- Ties together the two posts of a desktop equipment rack, below the equipment, and holds them parallel.
- Datum: rack centreline, in the plane of the posts' front faces, at the lower boundary of the first equipment unit.
- Each post presents a flat front flange from 225.5 to 246 mm either side of centre, ending 49.5 mm below the datum. M5 threads sit at ±233.5 mm, 11 and 42 mm below it, and are reached from the front.
- Equipment panels fill everything above the datum. Stay within 57 mm below it to clear the desk.
- The post tops, 356 mm up, must stay within 1.6 mm of their right spacing.
- A sideways push on the rack puts 39 N m into each end, in the plane of the faces. A hand dragging the rack pulls the middle forward with 150 N.
- It must connect the posts electrically. Dry indoor air.
- Quantity: 3,000 a year.

Two loads decide the section. The 150 N pull would stress a flat 2 mm strip to about 500 MPa, so both long edges are folded back 14 mm, which brings it to about 86 MPa. The folds are 449 mm long and pass between the posts with 1 mm to spare at each end. Flat ends lie on the post faces, parted from the folds by reliefs 2 mm wide and 5.5 mm deep.

At the reliefs 41 mm of height remains. The sideways push gives 39,000 / (2 × 41² / 6) = 70 MPa there.

The height is 52 mm, ending 0.5 mm below the equipment. The screws are centred on it, so the piece fits either way up.

Clearance holes would let the posts swing. Countersinks, 9.4 mm on 7 mm holes, centre the screw heads and set both spacing and squareness. They stay free of powder to conduct.

The piece is DC01 steel, laser-cut, folded twice, countersunk and powder coated.

The part in CadQuery (millimetres):

```python
"""Crossmember. Shallow channel with flat ends. Origin: the middle of its front face, 2 in front of the brief's datum and 26.5 below it."""

import cadquery as cq

OPENING = 451  # 450 at least
PANEL = 482.6
T = 2
BEND_R = 1.5
OUTER_R = BEND_R + T
WIDTH = 503  # of the whole rack; the posts' outer sides lie T inside it at each end
RIGHT, LEFT = 1, -1
SEAT_D, SEAT_HOLE = 9.4, 7  # 90 degrees, for DIN 965 heads; the wide hole leaves a land of 0.8
POST_X = WIDTH / 2 - T
CROSS_MIDDLE, CROSS_SCREW_SPAN, CROSS_SCREW_IN = -26.5, 31, 16  # for the crossmember
CROSS_SCREWS = (CROSS_MIDDLE - CROSS_SCREW_SPAN / 2, CROSS_MIDDLE + CROSS_SCREW_SPAN / 2)
CROSS_HEIGHT = 52
CROSS_FLANGE = 14
CROSS_FLANGE_LENGTH = OPENING - 2
CROSS_HOLES = [(hand * (POST_X - CROSS_SCREW_IN), up - CROSS_MIDDLE) for hand in (LEFT, RIGHT) for up in CROSS_SCREWS]
CROSS_CORNER_R = 2
RELIEF_W, RELIEF_DEPTH = T, OUTER_R + T  # bend reliefs

inside = (
    cq.Workplane("XY", origin=(0, -CROSS_FLANGE, 0))
    .box(CROSS_FLANGE_LENGTH, CROSS_FLANGE - T, CROSS_HEIGHT - 2 * T, centered=(True, False, True))
    .edges("|X and >Y").fillet(BEND_R)
)
cross = (
    cq.Workplane("XY", origin=(0, -CROSS_FLANGE, 0))
    .box(CROSS_FLANGE_LENGTH, CROSS_FLANGE, CROSS_HEIGHT, centered=(True, False, True))
    .edges("|X and >Y").fillet(OUTER_R)
    .cut(inside)
    .edges("|Z and <Y").fillet(CROSS_CORNER_R)
)

# Ends that lie on the posts, parted from the flanges by reliefs
middle = cq.Workplane("XZ").rect(CROSS_FLANGE_LENGTH, CROSS_HEIGHT).extrude(T)
reliefs = (
    cq.Workplane("XZ")
    .rarray(CROSS_FLANGE_LENGTH + RELIEF_W, CROSS_HEIGHT, 2, 2)
    .slot2D(2 * RELIEF_DEPTH, RELIEF_W, 90)
    .extrude(T)
)
ends = (
    cq.Workplane("XZ")
    .rect(PANEL, CROSS_HEIGHT)
    .extrude(T)
    .edges("|Y").fillet(CROSS_CORNER_R)
    .cut(middle)
    .cut(reliefs)
)

result = (
    cross.union(ends)
    .copyWorkplane(cq.Workplane("ZX"))
    .pushPoints([(z, x) for x, z in CROSS_HOLES])
    .cskHole(SEAT_HOLE, SEAT_D, 90, depth=T)
)
```
